A solenoid kicks the ball for a small robot. This part holds its winding inside a U-shaped steel yoke. Datum: the plunger's axis and the inner face of the yoke's rear leg.

- Yoke: legs 58.3 mm apart; its back runs 32.6 mm above the axis.
- A brass guide tube, 25 mm outside, passes through both legs and this part.
- The front leg has an M4 threaded hole 21 mm above the axis, for a set screw that stops the part from turning and rattling.
- Winding: 340 turns of 1.25 mm enamelled copper, 470 g, 52 mm outside, as close to the plunger as possible. Its inner end must come out at the rear without crossing the other turns.
- Up to 50 V and 56 A; pull up to 130 N.
- Heat: 27 J a kick, 100 kicks a match.
- Five a year, wound by hand.

It has to insulate, stay out of the magnetic circuit and keep its shape under a tight winding. I turn it from acetal; five a year would not repay a mould. Heat is no obstacle: 27 J in 470 g of copper is 0.15 K a kick, so 100 kicks add at most 15 K.

The bore is 25.3 mm and the core 28.5 mm. That 1.6 mm wall keeps the copper close to the plunger. Between two 3 mm cheeks lie 51.5 mm of length and, up to 52 mm diameter, 11.75 mm of depth. The bare copper fills 69% of that; with its enamel the wire is about 1.32 mm across and fills 77%. Hand winding reaches that in neat layers, nine of up to 38 turns, but not at random. Each layer must lie in the grooves of the one below, which takes about 10.5 mm; wire on wire, nine would need 11.9 mm. The cheeks are 54 mm across and stand 1 mm above the copper.

A 3.2 mm slot in the rear cheek lets the inner end out straight from the core. At 57.5 mm long, the bobbin has 0.8 mm of play in the yoke. The set screw enters a 4.2 mm dimple in the front cheek, presses the bobbin against the rear leg and keys it.

The part in CadQuery (millimetres):

```python
"""Coil bobbin. Origin on the plunger's axis at the rear leg's inner face; z runs forward along the axis, and x is up."""

import cadquery as cq

BOBBIN_D, BOBBIN_BORE, BOBBIN_CORE, BOBBIN_L, BOBBIN_CHEEK = 54, 25.3, 28.5, 57.5, 3
BOBBIN_SLOT, BOBBIN_SLOT_END = 3.2, 16  # for the winding's inner end
BOBBIN_SCREW_R = 21
BOBBIN_DIMPLE = (4.2, 0.8, 1.15)
COIL_L = BOBBIN_L - 2 * BOBBIN_CHEEK
BOBBIN_KEY = (BOBBIN_SCREW_R, 0, BOBBIN_L)  # above the axis, where the yoke's legs hardly spring


def blind_hole(place, d, deep):
    """A drilled hole with its 118 degree point."""
    return (
        cq.Workplane("XZ", origin=place)
        .polyline([(0, 0), (d / 2, 0), (d / 2, -deep), (0, -deep - 0.3 * d)])
        .close()
        .revolve(360, (0, 0), (0, 1))
    )


def flat_ring(outside, bore, thick):
    return cq.Workplane("XY").circle(outside / 2).circle(bore / 2).extrude(thick)


slot = (
    cq.Workplane("XY")
    .center(0, BOBBIN_D / 2)
    .slot2D(2 * (BOBBIN_D / 2 - BOBBIN_SLOT_END) + BOBBIN_SLOT, BOBBIN_SLOT, 90)
    .extrude(BOBBIN_CHEEK)
)

bobbin = (
    flat_ring(BOBBIN_D, BOBBIN_BORE, BOBBIN_L)
    .cut(flat_ring(BOBBIN_D + 1, BOBBIN_CORE, COIL_L).translate((0, 0, BOBBIN_CHEEK)))
    .cut(slot)
    .cut(blind_hole(BOBBIN_KEY, *BOBBIN_DIMPLE[:2]))
)

result = bobbin
```
